The operator's radio console rides on the outside of a demolition robot's hood when not in use. Design the open carrier that it drops into; separate plates close the two ends.

- Console: 2.2 kg, 280 mm long. Standing 12 mm from the hood, its flat base ends about 110 mm out, and from there the underside rises at 36° to about 208 mm out. Joystick tops are 136 mm above the base.
- It lifts out upward with gloved hands, and the joysticks must be shielded from knocks.
- Hood wall: vertical for 88 mm above the carrier's underside, then it slopes away. Tapped M6 points lie 170 mm apart, 83 and 253 mm from the carrier's rear end with its end plate, in rows 20 and 70 mm above the underside.
- Overall length with the end plates: 300 mm.
- Jolts of 5 g while driving, about 110 N.
- Rain and wash water must run out.
- 60 a year.

One folded sheet can make back, floor, slope and rim with three bends and no seams, so I use 3 mm S355, laser-cut and bent. At 294 mm long it leaves 3 mm at each end for the end plates, and 7 mm beside the console.

The floor runs 115 mm out and then turns up at 35°. That follows the console's underside 6 to 7 mm below it, so the console stands on its flat base. The rim stands 250 mm from the hood, which leaves about 39 mm in front of the console for gloved fingers. It rises to 155 mm, some 13 mm above the joystick tops.

The back is 88 mm high and ends where the hood starts to slope. Four 6.6 mm holes match the M6 points. Two 10 mm holes in the floor, near the ends, let water out. They lie 60 mm out and 20 mm from the sheet's ends, wholly under the console's flat base, which would cover them if it stood on the bare floor. So it stands on four rubber pads, 20 mm square and 3 mm thick, glued to the floor under the corners of the base and clear of the holes. Water runs under the console to the holes.

The part in CadQuery (millimetres):

```python
"""Holder tray. Back, floor, slope and rim of the radio console's holder.
x runs forward from the tray's rear end, y out from the hood, z up from the underside."""

import math
import cadquery as cq

SHEET = 3
CLEAR = {3: 3.4, 4: 4.5, 5: 5.5, 6: 6.6, 8: 9, 10: 11, 12: 13.5, 16: 17.5}
HOOD_Z = 903
BEVEL = 50
SHOULDER_Z = HOOD_Z - BEVEL
HOLDER_X, HOLDER_OUT, HOLDER_Z, HOLDER_FLOOR, HOLDER_KNEE = (-553, -253), 250, (765, 920), 115, 35
HOLDER_POSTS = (-470, -300)
HOLDER_ROWS = (785, 835)
HOLDER_SCREWS = [(x, z) for x in HOLDER_POSTS for z in HOLDER_ROWS]
BOX_BEND = 3


def tan(angle):
    return math.tan(math.radians(angle))


HOLDER_RISE = (HOLDER_OUT - HOLDER_FLOOR) * tan(HOLDER_KNEE)

length, high = HOLDER_X[1] - HOLDER_X[0] - 2 * SHEET, HOLDER_Z[1] - HOLDER_Z[0]
back = SHOULDER_Z - HOLDER_Z[0]
outside = BOX_BEND + SHEET

# corners of the bent sheet as (y, z), from the back to the rim
outer = [(0, 0), (HOLDER_FLOOR, 0), (HOLDER_OUT, HOLDER_RISE)]
inner = [
    (SHEET, SHEET),
    (HOLDER_FLOOR - SHEET * tan(HOLDER_KNEE / 2), SHEET),
    (HOLDER_OUT - SHEET, HOLDER_RISE + SHEET * tan(45 - HOLDER_KNEE / 2)),
]

holder = (
    cq.Workplane("YZ")
    .polyline([(0, back), *outer, (HOLDER_OUT, high), (HOLDER_OUT - SHEET, high), *reversed(inner), (SHEET, back)])
    .close()
    .extrude(length)
)
for corners, radius in ((inner, BOX_BEND), (outer, outside)):
    for y, z in corners:
        holder = holder.edges(cq.selectors.NearestToPointSelector((length / 2, y, z))).fillet(radius)

# drains; four rubber pads, 3 thick, are glued on later to hold the console clear of them
drains = cq.Workplane("XY").pushPoints([(20, 60), (length - 20, 60)]).circle(10 / 2).extrude(SHEET)
screws = (
    cq.Workplane("XZ")
    .pushPoints([(x - HOLDER_X[0] - SHEET, z - HOLDER_Z[0]) for x, z in HOLDER_SCREWS])
    .circle(CLEAR[6] / 2)
    .extrude(-SHEET)
)

result = holder.cut(drains).cut(screws)
```
